- A bright trim ring between the lid of a kettle and its knob; it hides the knob's neck.
- Heights are from the lid's flat top, which is 17 mm across.
- The knob's neck is 7 mm long and tapers from 14.6 mm across at the top to 14.4 mm at its foot. Above it the ball starts at once, 16.6 mm across.
- An M4 screw from below passes through the lid into the knob.
- The knob must bear on its neck alone: contact under the ball would chip the moulding.
- A pull of 45 N on the knob passes through the screw.
- Steam and washing up; it must stay bright.
- 100,000 a year.

If the screw clamps the trim itself, it needs no fixing of its own. So the collar is a small cup with a floor, not a loose ring. It is drawn from 0.4 mm stainless 304 and polished.

Outside it is 16 mm across, which keeps its foot on the lid's 17 mm flat. Inside, 15.2 mm leaves 0.3 mm a side round the top of the knob's neck.

The height is 7 mm. The neck stands on the 0.4 mm floor, so the ball begins 7.4 mm above the lid, and the rim stays 0.4 mm clear of it. That gap keeps the clamp force in the neck.

The floor has a 4.5 mm hole for the screw. The foot is rounded to 0.8 mm outside, as a drawn cup can't have a sharp one.

The model, in CadQuery:

```python
"""Collar."""

import cadquery as cq

SCREW_HOLE = 4.5
THIN_T = 0.4
COLLAR_R = 8
COLLAR_H = 7
COLLAR_BEND = 0.8  # the foot of a drawn cup is rounded

result = (
    cq.Workplane("XY")
    .circle(COLLAR_R)
    .extrude(COLLAR_H)
    .faces("<Z")
    .edges()
    .fillet(COLLAR_BEND)
    .faces(">Z")
    .shell(-THIN_T)
    .faces("<Z")
    .workplane()
    .hole(SCREW_HOLE)
)
```
